Two solid state relays, each losing 7.8 W, must stay below 80 °C at their bases in still air of 40 °C, without a fan. The cooler sits outside an upright 1.5 mm steel wall, and the relays reach it through a 112 x 68 mm opening. From the opening's centre, the relay bases, 45 mm wide and 60 mm high, stand 30 mm to left and right, each with two M4 screws 47.6 mm apart vertically; they need a face flat within 0.1 mm. Four M4 screws from inside the wall lie on 120 x 84 mm, and an M4 earth screw sits at the centre. Hands need the space beyond 70 mm to each side for plugs. The wall is 130 mm high, and 80 mm is free in front of it. Somebody may lean on the cooler with 200 N. We need 400 a year.

The relays lose 15.6 W together and may warm by 40 K, so the path to air may have 2.5 K/W at most. Upright fins let air rise between them.

I choose a finned 6063-T6 profile from stock, which needs no die, and saw it to 100 mm. It is 133 mm wide, with an 8 mm base and fourteen fins 24 mm high at 10 mm pitch. That gives about 0.079 m² of surface. At 7 W/m²K the sink has about 1.8 K/W and reaches 68 °C, an estimate to be tested.

That suits the relays but not a hand that leans on the fins: metal burns skin within ten seconds from about 55 °C, and the sink may be 13 K hotter. Bare fins give no warning, so I ask the wall's designer for a hot-surface sign, 25 mm high, centred 105 mm to the left of the opening's centre and 40 mm above it. There it shows above the plugs and, being flat, takes no room from hands. It only warns: the fins stay as hot.

The relay face is milled flat, and the part is anodised black except at the earth screw's seat. Nine M4 holes go through the base. All lie midway between fins, where the gap is 7 mm at the root, so the drill comes out without cutting a fin. The 8 mm base gives each screw up to two diameters of thread.

The model, in CadQuery:

```python
"""Heat sink."""

import cadquery as cq

SINK_H = 100
SINK_BASE = 8
SINK_GRID = (120, 84, 2, 2)
FINS, FIN_PITCH, FIN_H, FIN_ROOT, FIN_TIP = 14, 10, 24, 3, 1.8
RELAY_X = 30
RELAY_HOLES = 47.6
RELAY_GRID = (2 * RELAY_X, RELAY_HOLES, 2, 2)


def sink_section():
    """Corners of the extrusion: the relays' face at y = 0, tapered fins toward +y."""
    fin = [(-FIN_ROOT, 0), (-FIN_TIP, FIN_H), (FIN_TIP, FIN_H), (FIN_ROOT, 0)]
    fins = [((k - (FINS - 1) / 2) * FIN_PITCH + w / 2, SINK_BASE + h) for k in range(FINS) for w, h in fin]
    return [(fins[0][0], 0), (fins[-1][0], 0), *reversed(fins)]


sink = cq.Workplane("XY").polyline(sink_section()).close().extrude(SINK_H / 2, both=True)

# M4, through the base between the fins
for grid in (SINK_GRID, RELAY_GRID):
    sink = sink.cut(cq.Workplane("XZ").rarray(*grid).circle(4 / 2).extrude(-SINK_BASE))
sink = sink.cut(cq.Workplane("XZ").circle(4 / 2).extrude(-SINK_BASE))  # for its earth lead

result = sink
```
